In a stamping die, a sprung plate called the stripper guides the thin punches near their tips, with 0.010 mm play a side. The die has two strippers, each with its own punch holder. Ten hardened 20 mm pins, four on one stripper and six on the other, slide in the holders and keep each pair in line. We need the bearing for these pins, with less play than the punches have, so that the pins take the sideways push.

Each holder is hardened and 20 mm thick. Its bores are 26 mm H5, with a counterbore 30 mm wide and 3 mm deep at the back. A backing plate with a 22 mm hole closes that side. The pins enter from the front at assembly, and then slide 3.5 mm at every stroke, 120 times a minute.

Oil is dripped in from the back while the die is off the press. The bearing must not creep out under vibration. 120 pieces a year.

With only 3.5 mm of travel, a plain bush is enough; it needs no balls. It is turned from 100Cr6, hardened, ground and honed, to run against a hard pin.

The outside is 26.015 mm for a light press fit in the 26 mm bore. That squeeze closes the inside by about 0.010 mm, so the bore is made 20.025 mm. Some 0.015 mm remains, or 0.0075 mm a side, less than the punches' 0.010 mm.

That holds for a bore of 26.000 mm. H5 allows up to 26.009 mm, where a fixed 26.015 mm would close the inside by only some 0.004 mm and leave 0.0105 mm a side, more than the punches have. So the outside is ground to 0.015 mm over each bore as measured, and the bush is marked for that bore. The model shows the size for a bore of 26.000 mm.

A 29 × 3 mm head sits in the counterbore. The holder stops it one way and the backing plate the other, so the bush can't creep even if the press fit slackens. A grinding relief under the head lets it seat fully. This groove, 2 mm wide and 0.4 mm deep, starts right at the head and is turned before the seat is ground. Its corners have a radius of only 0.2 mm, so they stay below the seat's surface. A round bottom of 1 mm radius would open 0.2 mm away from the head, and on that strip the wheel could leave a fillet that holds the head off.

Two grooves inside, 2 mm wide and 0.6 mm deep, store that oil, because such a short stroke draws in little. The front end is chamfered outside for pressing in, and inside to lead the pin.

CAD program (CadQuery, mm):

```python
"""Holder bush."""

import cadquery as cq

HOLDER_T = 20
RELIEF_W, RELIEF_DEPTH, RELIEF_R = 2, 0.4, 0.2  # grinding relief under a collar, and the radius of its corners
PIN_D = 20
SUB_BUSH_D = 26
# The seat is shown for a bore of 26.000; each is ground to 0.015 over its own bore as measured
SUB_BORE, SUB_SEAT = PIN_D + 0.025, SUB_BUSH_D + 0.015  # the press fit closes the bore to 0.015 of play
SUB_HEAD_D = 29
SUB_HEAD_H = 3
OIL_W = 2
OIL_D = 21.2


def turned_part(profile):
    """Revolves a profile of (diameter, z) corners about z."""
    return (
        cq.Workplane("XZ")
        .polyline([(d / 2, z) for d, z in profile])
        .close()
        .revolve(360, (0, 0, 0), (0, 1, 0))
    )


def grinding_relief(d, z):
    """A groove with rounded corners in a seat of diameter d, which starts right at the shoulder at z."""
    inner, outer = d - 2 * RELIEF_DEPTH, d + 4 * RELIEF_W
    ring = turned_part([(inner, z), (outer, z), (outer, z + RELIEF_W), (inner, z + RELIEF_W)])
    return ring.edges("%CIRCLE").fillet(RELIEF_R)


def oil_grooves(length):
    """Where the two grooves in a bush begin."""
    return [length * share - OIL_W / 2 for share in (0.3, 0.7)]


length = HOLDER_T

part = turned_part([(SUB_BORE, 0), (SUB_HEAD_D, 0), (SUB_HEAD_D, SUB_HEAD_H), (SUB_SEAT, SUB_HEAD_H), (SUB_SEAT, length - 1),
                    (SUB_SEAT - 1, length), (SUB_BORE + 1, length), (SUB_BORE, length - 0.5)])
part = part.cut(grinding_relief(SUB_SEAT, SUB_HEAD_H))
for z in oil_grooves(length):
    part = part.cut(cq.Workplane("XY", origin=(0, 0, z)).circle(OIL_D / 2).extrude(OIL_W))

result = part
```
